Insulating support under a shaker's heating plate; 1,500 a year. Datum: platform's middle, z = 0 on four 10 mm pillars at (±52, ±46).

- Heating plate: 122 x 114 x 11 mm, underside at z = 13. M4 screws pass from it into the pillars; two more enter it from below at (-36, -46) and (36, 46).
- A 2 mm gasket, 3 mm wide, under the plate's rim needs squeezing to 1.6 mm.
- Heater parts fill 3.5 mm below the plate; under them, an 8 mm sponge works at 7 mm.
- Mains terminals at (10, -29) and (-15, -44), and an earth tab at (22, -46), reach z = -8. Sensor leads leave at the centre.
- All this orbits at 1 mm radius in a deck opening of 130 x 122 mm. The opening's lip is 133.5 x 125.5 mm outside, top at z = 21.5. Spills must run off outside it.
- Plate up to 115 °C, heater 180 °C; 20 N sideways at 1,000 rpm.

The part stands between a 115 °C plate and the drive, next to mains terminals. Ordinary housing plastics soften there, and metal would lead the heat down. Glass-filled PPS keeps its stiffness, insulates, and can be moulded as one tub.

Six 9 mm bosses rise to z = 13 and carry the plate, so the screws clamp through them and not through the gasket. The ledge lies at 11.4 mm, which gives the gasket its 1.6 mm. The floor is 2.5 mm thick, which leaves the sponge exactly 7 mm. One 60 x 32.6 mm window lets the terminals and the earth tab through, and a 12 mm hole the sensor's leads.

Outside, the tub is 126 x 118 mm at most, 2 mm inside the opening on each side, so 1 mm remains while it orbits. Eaves of 146 x 132 mm pass 1 mm over the lip. Their drip edge ends 0.5 mm below the lip's top, so water falls outside without a rubbing seal.

The model, in CadQuery:

```python
"""Carrier. A tub for the heating plate, with eaves and a drip edge that reach over the deck's lip"""

from math import radians, tan
import cadquery as cq


def corners(x, y):
    return [(-x, -y), (x, -y), (x, y), (-x, y)]


DRAFT = 0.6
STANDOFFS = corners(52, 46)
CARRIER_W, CARRIER_D, CARRIER_FLOOR, CARRIER_BOSS, CARRIER_SCREWS = 126, 118, 2.5, 13, [(-36, -46), (36, 46)]
EAVE_W, EAVE_D, EAVE_T, DRIP_T, DRIP_H = 146, 132, 1.5, 1.2, 3
PLATE_W, PLATE_D, PLATE_T, PLATE_R, PLATE_PLAY = 122, 114, 11, 4, 0.6
CARRIER_H = CARRIER_BOSS + PLATE_T
SENSOR_HOLE = 12
GASKET_W = 3
GASKET_GAP = 1.6


def pad(w, d, r, z0, z1, angle=1):
    """A rounded block, w x d at z0, that narrows toward z1 by the draft angle."""
    outline = cq.Sketch().rect(w, d).vertices().fillet(r)
    plane = cq.Plane(origin=(0, 0, z0), xDir=(1, 0, 0), normal=(0, 0, z1 - z0))
    return cq.Workplane(plane).placeSketch(outline).extrude(abs(z1 - z0), taper=angle)


def turned(*points):
    """A round body from its half section, as (radius, z)."""
    return cq.Workplane("XZ").polyline(points).close().revolve(360, (0, 0, 0), (0, 1, 0))


def peg(d, z0, z1, angle=0.0):
    """A boss or core pin, d across at z0, that narrows toward z1 by the draft angle."""
    return turned((0, z0), (d / 2, z0), (d / 2 - abs(z1 - z0) * tan(radians(angle)), z1), (0, z1))


def wire_ways():
    """The openings under the heater's terminals and under the sensor."""
    return (
        cq.Sketch()
        .push([(3, -37.3)])
        .rect(60, 32.6)
        .reset()
        .vertices()
        .fillet(4)
        .reset()
        .circle(SENSOR_HOLE / 2)
    )


def carrier_room():
    w, d, ledge = PLATE_W + PLATE_PLAY, PLATE_D + PLATE_PLAY, CARRIER_BOSS - GASKET_GAP
    places = cq.Workplane("XY").pushPoints(STANDOFFS + CARRIER_SCREWS)
    return (
        pad(w - 2 * GASKET_W, d - 2 * GASKET_W, 1.5, ledge, CARRIER_FLOOR, DRAFT)
        .faces("<Z")
        .edges()
        .fillet(0.5)
        .union(pad(w, d, PLATE_R + PLATE_PLAY / 2, ledge, CARRIER_H, -DRAFT))
        .cut(places.eachpoint(peg(9, CARRIER_BOSS, 0, -1)))
        .union(places.eachpoint(peg(4.4, 0, CARRIER_BOSS, -DRAFT)))
    )


step, eave = CARRIER_BOSS - GASKET_GAP - 2, CARRIER_H - EAVE_T
result = (
    pad(EAVE_W, EAVE_D, 6, CARRIER_H, CARRIER_H - DRIP_H)
    .cut(pad(EAVE_W - 2 * DRIP_T, EAVE_D - 2 * DRIP_T, 6 - DRIP_T, eave, step, -1))
    .union(pad(CARRIER_W, CARRIER_D, 6, eave, step, DRAFT))
    .union(pad(CARRIER_W - 5, CARRIER_D - 5, 3.5, step, 0))
    .faces("<Z")
    .edges()
    .fillet(2)
    .cut(carrier_room())
    .cut(cq.Workplane("XY").placeSketch(wire_ways()).extrude(CARRIER_FLOOR + 0.5))
)
```
